Operators of a palletizing robot often add a light lead or hose of their own. They need a fixed place for it on the turning deck, so that nobody drills the casting.

- Mounting: a level boss with two M5 threads, 20 mm apart, square to the deck's radius. Datum is midway between them.
- The boss ends 16 mm outward from the datum, and the deck's rim is 27 mm outward.
- The tying place must be beyond the rim, open from above and below, and take M4 screws or ties.
- Pull: up to 50 N, downward.
- Indoors, dust and splashes; no sharp corners where people reach.
- 300 a year.

The tab is a flat strip of DC01, 70 × 44 × 3 mm, laser cut and painted. It needs no bend, because the boss already stands level and the strip can simply reach out over the rim.

Two 5.5 mm holes take the M5 screws. Two free holes of 5 mm, also 20 mm apart, are 44 mm outward. That is 17 mm past the rim, so a tie or a screw and nut can be worked from both sides.

The strip bends at the edge of the boss, 28 mm from the free holes: 50 × 28 / (44 × 3² / 6) = 21 N/mm². Thicker sheet would gain nothing. Corners are rounded to 4 mm for hands and hoses.

The part in CadQuery (millimetres):

```python
"""Deck tab."""

import cadquery as cq

CLEAR = {3: 3.4, 4: 4.5, 5: 5.5, 6: 6.6, 8: 9, 10: 11, 12: 13.5, 16: 17.5}

t = 3
x0, x1, y0, y1, r = -12, 58, -22, 22, 4

result = (
    cq.Workplane("XY")
    .moveTo((x0 + x1) / 2, (y0 + y1) / 2)
    .rect(x1 - x0, y1 - y0)
    .extrude(t)
    .edges("|Z")
    .fillet(r)
    .faces(">Z")
    .workplane(origin=(0, 0, t))
    .pushPoints([(0, -10), (0, 10)])
    .hole(CLEAR[5])
    .pushPoints([(44, -10), (44, 10)])
    .hole(5)
)
```
